A hollow column carries the roller deck of a driverless vehicle and hides its cables. This piece forms the column's front and left side. x is right and y rear from the drive axle, z is height above the floor.

- Column outside: x = ±142, y = −166 to 184. Flanges with 4 mm corners close it at z = 448 and 692.
- A partner forms the right side. Its edges end at x = 120 on the front and x = −120 on the rear. The seams must disappear.
- A touchscreen body, 170 × 120 mm, passes through the front at z = 580. Its bezel covers 186 × 136 mm.
- M4 screws for a screen bracket pass through the left side at y = −119 and −54, z = 524.
- The whole column bears 354 Nm of bending from a load at the deck's rear edge.
- In sight, wiped daily with disinfectant.
- 40 a year.

Daily wiping and a visible face point to brushed stainless 304. I cut it by laser and fold it from 2 mm sheet.

It has two bends: a 22 mm return on the rear, the whole left side, and the front up to x = 120. The part stays open, so the press brake can reach both bends. The seams lie on flat faces, 22 mm from the corners, where a butt weld can be ground flush and brushed. At a corner, grinding would spoil the radius. The outside bend radius is 4 mm, as on the flanges.

The screen's window is 172 × 122 mm, 1 mm clear all round, and the bezel covers its edge. If the partner has a like window at the rear, the column keeps about 160 cm³ of section there: 354 Nm gives about 2 MPa. The sheet is therefore chosen for welding and dents, not for strength. The two bracket holes are 4.5 mm.

CAD program (CadQuery, mm):

```python
"""Front casing."""

import cadquery as cq

CLEAR = {3: 3.4, 4: 4.5, 5: 5.5, 6: 6.6, 8: 9, 10: 11}  # ISO 273 clearance holes
FAR = 500  # reach of a cut that goes through everything
BULKHEAD_TOP = 432
UPPER_T = 8
UPPER_TOP = BULKHEAD_TOP + UPPER_T
COLUMN_X, COLUMN_FRONT, COLUMN_REAR, COLUMN_TOP, COLUMN_T, COLUMN_SEAM = 142, -166, 184, 700, 2, 22
FLANGE_T = 8
SCREEN_Z = 580
SCREEN_W = 170
SCREEN_H = 120
COLUMN_SCREWS = [(y, 524) for y in (-119, -54)]

seam = COLUMN_X - COLUMN_SEAM
bottom, top = UPPER_TOP + FLANGE_T, COLUMN_TOP - FLANGE_T
inner_x, inner_front, inner_rear = -COLUMN_X + COLUMN_T, COLUMN_FRONT + COLUMN_T, COLUMN_REAR - COLUMN_T

# The bent sheet, with an inside radius of its thickness at each corner
casing = (
    cq.Workplane("XY", origin=(0, 0, bottom))
    .polyline([
        (-seam, COLUMN_REAR),
        (-COLUMN_X, COLUMN_REAR),
        (-COLUMN_X, COLUMN_FRONT),
        (seam, COLUMN_FRONT),
        (seam, inner_front),
        (inner_x, inner_front),
        (inner_x, inner_rear),
        (-seam, inner_rear),
    ])
    .close()
    .extrude(top - bottom)
)
casing = casing.edges("|Z").edges("<X").fillet(2 * COLUMN_T)
casing = (
    casing.edges("|Z")
    .edges(cq.selectors.BoxSelector(
        (inner_x - 0.5, inner_front - 0.5, bottom),
        (inner_x + 0.5, inner_rear + 0.5, top),
    ))
    .fillet(COLUMN_T)
)

screws = cq.Workplane("YZ").pushPoints(COLUMN_SCREWS).circle(CLEAR[4] / 2).extrude(FAR, both=True)
screen = (
    cq.Workplane("XZ")
    .center(0, SCREEN_Z)
    .rect(SCREEN_W + 2, SCREEN_H + 2)
    .extrude(FAR)
    .edges("|Y")
    .fillet(3)
)

result = casing.cut(screws).cut(screen)
```
